- Bottom of a welded sheet steel tank for oil or diesel, and the tank's only fixing to the deck of a tracked carrier.
- Datum: the tank's centre. The 2 mm walls stand on the floor: side walls 260 long and 420 apart outside, with the end walls set 6 inside their ends.
- The deck has M8 weld nuts at ±95 along the 260 side and ±228 along the 420 side. Bolts go in from above, beside the tank.
- An outlet socket, 46 across, is welded underneath at (60, 170).
- A second tank stands alongside, 285 from centre to centre along the 260 side.
- Load: about 30 kg full, with shocks of three times its weight.
- 300 a year, for two tanks on each machine.

One flat plate can close the tank and be its feet, so the floor simply runs out past the walls. It is laser cut from 3 mm S235, a little thicker than the 2 mm walls since it carries the whole tank, and it welds readily to them.

The plate measures 274 by 478. Along the side walls it stands out 29 mm, which puts the bolts 18 from the wall. An M8 head then leaves about 10 mm for the weld and a socket. At the ends it stands out 7 beyond the side walls and 13 beyond the end walls, which is enough for their fillet welds, and 11 mm stays free to the next tank's floor.

The four holes are 9 mm. The outlet is 34 mm, so the 46 mm socket laps it by 6 all round and has metal to be welded to. Corners are rounded to 8.

CAD program (FreeCAD, mm):

```python
"""Tank floor."""

import FreeCAD as App
import Part
from FreeCAD import Vector


def grid(first, second):
    return [(x, y) for x in first for y in second]


CLEAR = {3: 3.4, 4: 4.5, 5: 5.5, 6: 6.6, 8: 9, 10: 11, 12: 13.5, 16: 17.5, 20: 21}  # clearance holes
TANK_L = 260
TANK_W = 420
TANK_FLOOR = 3
TANK_BOLTS = grid((-95, 95), (-228, 228))
TANK_OUTLET = (60, 170)
FILLER = (36, 2)


def holes(d, *spots):
    return [Part.makeCylinder(d / 2, TANK_FLOOR + 2, Vector(x, y, -1)) for x, y in spots]


length = TANK_L + 14
width = TANK_W + 58
plate = Part.makeBox(length, width, TANK_FLOOR, Vector(-length / 2, -width / 2, 0))
corners = [e for e in plate.Edges if e.BoundBox.ZLength > TANK_FLOOR / 2]
plate = plate.makeFillet(8, corners)

result = plate.cut(holes(CLEAR[8], *TANK_BOLTS) + holes(FILLER[0] - 2, TANK_OUTLET))
Part.show(result)
```
